The rollers of a crossed roller bearing are fed in through a radial 4 mm hole in its outer ring, countersunk to 4.5 mm at the outside, and this part closes that hole for good running. The ring is 52 mm outside and 39.4 inside; a 90 degree vee track, 42.55 mm across its root, crosses the hole's centre. A 2 mm pin can be pressed through the ring parallel to the bearing's axis, crossing the hole 23.25 mm from that axis.

Passing rollers push outward with up to about 180 N in a knock and mustn't feel a step. Grease has to stay in and splashes out, nothing may stand out of the ring, and the part must come out again for service. We need 1,500 a year.

Rollers run over this part, so it is bearing steel like any race, hardened right through. It is turned as a 3.99 mm pin, a close fit in the 4 mm hole. Its inner end carries the missing piece of the vee. That piece is ground with the plug already pinned in the ring; the wheel presses it outward just as the rollers will, so no step is left as long as the plug goes back into the same ring, the same way round.

A 2.02 cross hole takes the pin. In double shear, 180 N gives 180/(2 x 3.14) = 29 MPa. The vee has to lie in line with the track, so a 1 mm slot in the outer end, in line with the cross hole, lets a blade turn the plug until the pin enters. The pin also enters with the plug half a turn round. If the hole lies 0.02 mm off the track's middle, the flanks then miss by 2 x 0.02 x sin 45° = 0.03 mm, a step that the rollers feel. So a 0.5 mm dot is drilled 0.2 mm deep in the outer end, beside the slot and toward the face where the pin goes in. The dot is set that way for grinding and at every refit, and each plug stays with its ring.

Between pin and outside there is room for a groove 0.8 mm wide for an O-ring of 0.6 cord. The end stops 0.1 mm below the ring's surface. The slot gives no pull, so for service the pin is drawn and a 1 mm rod put into its hole to lever the plug outward. The rod has to pass from the ring's hole into the plug's, so it can shift the plug by about 2 - 1 = 1 mm before it jams. Across the 4 mm plug that takes a tilt of 1/4 = 0.25 mm per mm, and the 2 mm of ring between that face and the plug allow about (2 - 1)/2 = 0.5. The end then stands about 0.9 mm out of the ring, enough for tweezers to grip it.

The part in CadQuery (millimetres):

```python
"""Filling plug. Closes the filling hole. Its x points outward, from the bearing's axis.
Its share of the track is ground with the ring, pinned in place; the wheel presses it against the pin as the rollers do, so it leaves no step."""

import math
import cadquery as cq

CASE_D = 52
BREAK = 0.2  # chamfer of small edges
DOWEL_SLIP = 2.02
BOLT_PCD = 46.5
RACE_AT, RACE_D, RACE_GAP = 18, 39, 0.4
ROLLER_D = 2.5
ROLLER_PLAY = 0.01  # rollers are picked by grade to take it up, with a light preload
VEE = (ROLLER_D + ROLLER_PLAY) / math.sqrt(2)  # from the rollers' circle to the root of a track
VEE_MOUTH = VEE - RACE_GAP / 2  # half its width
PLUG_D = 4
PLUG_FIT_D = 3.99
PLUG_SINK_D = 4.5
PLUG_TIP, PLUG_BACK = (RACE_D + RACE_GAP) / 2 + 0.05, CASE_D / 2 - 0.1
PLUG_SLOT_W, PLUG_SLOT_DEPTH = 1, 0.3  # in line with its pin hole: a blade turns it by this
PLUG_DOT_D, PLUG_DOT_DEPTH, PLUG_DOT_PLACE = 0.5, 0.2, (1, 0.8)  # beside the slot, toward the face where the pin goes in: shows the way round
PLUG_GROOVE_R, PLUG_GROOVE_W = 24.6, 0.8
PLUG_O_RING = (3, 0.6)
SQUEEZE = 0.8  # a groove's depth, in cords
PLUG_GROOVE_D = PLUG_D - 2 * SQUEEZE * PLUG_O_RING[1]
RING_TRACK = [(RACE_D + RACE_GAP, RACE_AT - VEE_MOUTH), (RACE_D + 2 * VEE, RACE_AT), (RACE_D + RACE_GAP, RACE_AT + VEE_MOUTH)]

plug = (
    cq.Workplane("YZ")
    .workplane(offset=PLUG_TIP)
    .circle(PLUG_FIT_D / 2)
    .extrude(PLUG_BACK - PLUG_TIP)
    .faces(">X")
    .edges()
    .chamfer(BREAK)
)
groove = (
    cq.Workplane("YZ")
    .workplane(offset=PLUG_GROOVE_R)
    .circle(PLUG_D / 2)
    .circle(PLUG_GROOVE_D / 2)
    .extrude(PLUG_GROOVE_W)
)
track = (
    cq.Workplane("XZ")
    .polyline([(d / 2, z - RACE_AT) for d, z in RING_TRACK])
    .close()
    .revolve(360, (0, 0), (0, 1))
)
slot = cq.Workplane("XY").box(2 * PLUG_SLOT_DEPTH, PLUG_SLOT_W, PLUG_SINK_D).translate((PLUG_BACK, 0, 0))
dot = (
    cq.Workplane("YZ")
    .workplane(offset=PLUG_BACK)
    .center(*PLUG_DOT_PLACE)
    .circle(PLUG_DOT_D / 2)
    .extrude(-PLUG_DOT_DEPTH)
)
pin_hole = cq.Workplane("XY").center(BOLT_PCD / 2, 0).circle(DOWEL_SLIP / 2).extrude(PLUG_D, both=True)

result = plug.cut(groove).cut(track).cut(slot).cut(dot).cut(pin_hole)
```
